- Keeps the main bearing in a robot's hand, and holds the shaft seal in front of it.
- Datum: the hand's side face.
- Hand: bore 66 mm; twelve M2 threads, 5.5 mm deep, evenly spaced on a 70.6 mm circle. The face reaches 38 mm from the axis.
- Bearing: the outer ring, 66 mm across, lies 1 mm below the face with a 0.3 mm shim on it, 62 mm inside. It has to be clamped. The shim's 0.3 mm is nominal: it is picked at assembly so that the flange stands 0.02 to 0.05 mm off the face before its screws are tightened.
- Seal: 55 × 61 × 2 mm, pressed in, running on a 55 mm ring.
- Facing it, 2 mm above the face, is the forearm's link, which turns against the hand. Nothing may touch it.
- Load: the hand's tilt, up to 70 Nm when a knock makes the arm's overload clutches slip.
- Rain, wash-down water. A film of flange sealant, not drawn, goes between flange and hand.
- 60 a year.

Only 2 mm lie between hand and link, and the screws have to fit in there too. The flange is therefore 1.5 mm thick, which leaves 0.5 mm of air, and its twelve M2 screws are countersunk flush.

A plate this thin, bent by its screws and wetted outdoors, is better in stainless steel than in aluminium. It is turned from hollow bar, since most of a solid bar would become chips.

The flange is 76 mm across, as far as the hand's face reaches. A spigot of 65.94 mm centres in the hand's bore and goes 0.7 mm deep, down to the shim, so that the screws clamp the outer ring. The 61 mm bore runs through flange and spigot, 2.2 mm in all, and takes the 2 mm seal.

A tilt of 70 Nm lifts the outer ring with up to 4 × 70,000 / (12 × 64) = 365 N per screw. The ring presses at a radius of about 32 mm, inside the screws' 35.3 mm, and the flange pries on its rim at 38 mm, so the most loaded screw bears 365 × 6 / 2.7 = 810 N. On 2.07 mm² that is 390 MPa. Stainless screws of class A2-70 yield at 450 MPa: they hold, with little to spare.

The model, in build123d:

```python
"""Wrist retainer. z = 0 is the face of the forearm's link, with the hand below; the hand's side face, the datum, lies at z = -2."""

import math
from collections import namedtuple
from functools import cache
from build123d import *

def sin(degrees):
    return math.sin(math.radians(degrees))


def cos(degrees):
    return math.cos(math.radians(degrees))


def polar(radius, angle, x=0, y=0):
    return x + radius * cos(angle), y + radius * sin(angle)


def ring(radius, count, start=0, x=0, y=0):
    return [polar(radius, start + 360 * k / count, x, y) for k in range(count)]


def above(z, points=((0, 0),)):
    """Mouths of holes in a face that looks along +z."""
    return [Pos(x, y, z) for x, y in points]


CLEARANCE = {2: 2.4, 2.5: 2.9, 3: 3.4, 4: 4.5, 5: 5.5, 6: 6.6}
SINK_RATIO = 2.24  # ISO 10642
GearSet = namedtuple("GearSet", "size across wide cup long boss bore boss_screws boss_thread screws thread grams")
SET_17 = GearSet(17, 60, 6.5, 43, 20, 27, 13, ring(10.5, 8, 22.5), 4, ring(27, 12, 15), 3, 150)  # its boss is ordered with the large bore


class Joint(namedtuple("Joint", "name gear ratio bearing front seat land pilot shaft tube ring head")):
    """Its output face lies at z = 0 and its gear below. bearing: bore, across and wide; front, seat: how deep the bearing and the flexspline's boss lie;
    land: across the ring that the seal runs on; pilot: across and high; shaft: across, in the wave generator; tube: the cable tube, across and bore;
    ring, head: across the output encoder's ring, and where its head lies."""

    rear = property(lambda joint: joint.front + joint.bearing[2])
    spline = property(lambda joint: joint.seat + joint.gear.long)
    ledge = property(lambda joint: joint.spline + joint.gear.wide)
    inner_shim = property(lambda joint: (joint.bearing[0], joint.land))
    outer_shim = property(lambda joint: (joint.bearing[1] - 2 * OUTER_SHIM_WIDE, joint.bearing[1]))
    shim_seat = property(lambda joint: joint.rear + SHIM)


WRIST = Joint("Wrist", SET_17, 100, (50, 66, 8), 3, 12, 55, (24, 7.5), 12, (9, 8), 60, (-34.5, 0))
SHIM = 0.3
OUTER_SHIM_WIDE = 2
LIP_SEAL = {"Shoulder": (75, 85, 5), "Elbow": (50, 58, 3), "Wrist": (55, 61, 2)}
WRIST_RETAINER_SCREWS = ring(35.3, 12, 15)
RETAINER_RIM = 1.5
FOREARM_HALF = 29
HAND_HALF = 38
HAND_FAR = -27
DOWN = (Align.CENTER, Align.CENTER, Align.MAX)
CUT = Mode.SUBTRACT


def chamfered(profile):
    """The corners of a profile of (radius, z), or of (radius, z, chamfer)."""
    points = []
    for k, corner in enumerate(profile):
        here = Vector(*corner[:2])
        if len(corner) < 3:
            points.append(here)
        else:
            points += [here + (Vector(*profile[(k + step) % len(profile)][:2]) - here).normalized() * corner[2] for step in (-1, 1)]
    return points


def turned(profile, mode=Mode.ADD):
    revolve(Plane.XZ * Face(Wire.make_polygon(chamfered(profile))), Axis.Z, mode=mode)


def drilled(places, diameter, depth):
    with Locations(*places):
        Cylinder(diameter / 2, depth, align=DOWN, mode=CUT)


def countersunk(places, size, depth):
    drilled(places, CLEARANCE[size], depth)
    with Locations(*places):
        Cone(CLEARANCE[size] / 2, SINK_RATIO * size / 2, (SINK_RATIO * size - CLEARANCE[size]) / 2, align=DOWN, mode=CUT)


@cache
def make_wrist_retainer():
    seal, spigot, face = LIP_SEAL["Wrist"][1] / 2, WRIST.bearing[1] / 2 - 0.03, -FOREARM_HALF - HAND_FAR
    with BuildPart() as retainer:
        turned([(seal, SHIM - WRIST.front), (spigot, SHIM - WRIST.front), (spigot, face), (HAND_HALF, face), (HAND_HALF, face + RETAINER_RIM), (seal, face + RETAINER_RIM, 0.3)])
        countersunk(above(face + RETAINER_RIM, WRIST_RETAINER_SCREWS), 2, RETAINER_RIM)
    return retainer.part


result = make_wrist_retainer()
```
